Behind the brushes of a floor scrubber robot, which wet a path 488 mm wide, two blades enclose a strip of floor from which a fan sucks the dirty water; this is the leading one, and it must let water in while it holds back air. It lies against the front of a cast beam, a face of 2,400 mm radius whose ends lie ahead of its middle, 34 to 68 mm above the floor, with six M5 threads 48 mm up at 42, 126 and 209 mm to each side of the middle (the datum), and a steel band 22 mm high clamps it at that height. The rear blade runs on past this one, about 9 mm behind its ends, and below the beam these two gaps are open. It drags over wet, gritty floors at 1 m/s under part of the squeegee's weight of about 90 N, and 1,200 are needed a year.

It has to bend, seal and wear slowly, so I cut it from 4 mm natural rubber on a steel-rule die. It is flat as cut, and takes the beam's curve when the band clamps it.

The strip is about 544 mm long, 28 mm beyond the wet path at each end. It is 60 mm high: it rises 1 mm past the band, and 34 mm hangs free below the beam to trail over the floor.

Five notches in the lower edge, 6 mm wide and 8 mm high, let the water through. Between them the edge lies on the floor and holds back air. The notches open 240 mm² (5 x 6 x 8) and the gaps at the two ends about 590 mm² (2 x 8.7 x 34), so most of the fan's air enters at the ends, and under a third of it with the water. Each notch stands midway between two screws. The six holes are 5.5 mm, which gives the M5 screws play when the strip is bent.

The part in CadQuery (millimetres):

```python
"""Front blade, drawn bent as it lies on the beam. The floor is z = 0 and the blade's middle x = 0, where the beam's face lies at y = 244; -y is ahead."""

import math

import cadquery as cq

CLEAR = {3: 3.4, 4: 4.5, 5: 5.5, 6: 6.6, 8: 9, 10: 11}  # clearance holes

BLADE_T = 4
FRONT_R, FRONT_Y, FRONT_H, FRONT_HALF = 2400, 244, 60, 6.5  # the front blade's face on the beam; its ends stand about 9 off the rear blade, so that the air comes in fast there
BAND_Z = 48
FRONT_CENTRE = (0, FRONT_Y - FRONT_R, 0)


def round_the(r, degrees):
    a = math.radians(degrees)
    return r * math.sin(a), r * math.cos(a)


FRONT_SCREWS = (-5, -3, -1, 1, 3, 5)
FRONT_NOTCHES = (-4, -2, 0, 2, 4)

# the blade is drawn about the centre of its bend, then moved into place
blade = (
    cq.Workplane("XY")
    .moveTo(*round_the(FRONT_R, -FRONT_HALF))
    .threePointArc(round_the(FRONT_R, 0), round_the(FRONT_R, FRONT_HALF))
    .lineTo(*round_the(FRONT_R - BLADE_T, FRONT_HALF))
    .threePointArc(round_the(FRONT_R - BLADE_T, 0), round_the(FRONT_R - BLADE_T, -FRONT_HALF))
    .close()
    .extrude(FRONT_H)
)

hole = cq.Workplane("XZ", origin=(0, FRONT_R + 4, BAND_Z)).circle(CLEAR[5] / 2).extrude(12)
for a in FRONT_SCREWS:
    blade = blade.cut(hole.rotate((0, 0, 0), (0, 0, 1), a))

notch = cq.Workplane("XY", origin=(0, FRONT_R - 8, 0)).box(6, 12, 8, centered=(True, False, False))
for a in FRONT_NOTCHES:
    blade = blade.cut(notch.rotate((0, 0, 0), (0, 0, 1), a))  # water gets in here

result = blade.translate(FRONT_CENTRE)
```
